Two flat plates form the hub of a six-rotor drone, and this part holds them 35 mm apart, face to face. An M3 screw enters it from each end on one axis, through 3 mm of plate below and 1.5 mm above, reaching at most 6 mm into the part; one position also carries a lamp bracket whose lug has a 6.5 mm bore. Taken alone, it must bear 40 N of compression when the battery on the upper plate lands at 3 g. It works outdoors in dry weather, and 2,400 are needed a year.

The 6.5 mm lug sets the diameter: 6 mm bar slips through it and needs no turning on the outside. I use 6061-T6 aluminium, drilled and tapped M3 from both ends and parted off at 35 mm.

Around the thread, 1.5 mm of wall remains. The section there is 21 mm², so 40 N gives about 2 MPa. Strength therefore decides nothing; the length does, because all of them must match to keep the plates flat.

Each thread is 9 mm deep in an 11 mm hole, which leaves room beyond the longest screw. The two holes leave 13 mm of solid bar between them, so screws from opposite ends cannot meet. A 0.3 mm chamfer takes the burr off each outer edge, so that the ends seat flat on the plates.

The model, in build123d:

```python
"""Standoff."""

from functools import cache
from build123d import *

LOW = (Align.CENTER, Align.CENTER, Align.MIN)
HUB_GAP = 35
STANDOFF_D, STANDOFF_THREAD = 6, 9


@cache
def make_standoff():
    with BuildPart() as standoff:
        Cylinder(STANDOFF_D / 2, HUB_GAP, align=LOW)
        chamfer(standoff.edges().filter_by(GeomType.CIRCLE), 0.3)
        for z, way in ((0, -1), (HUB_GAP, 1)):
            with Locations(Plane((0, 0, z), z_dir=(0, 0, way))):
                Hole(1.25, STANDOFF_THREAD + 2)
                Hole(1.5, STANDOFF_THREAD)
    return standoff.part


result = make_standoff()
```
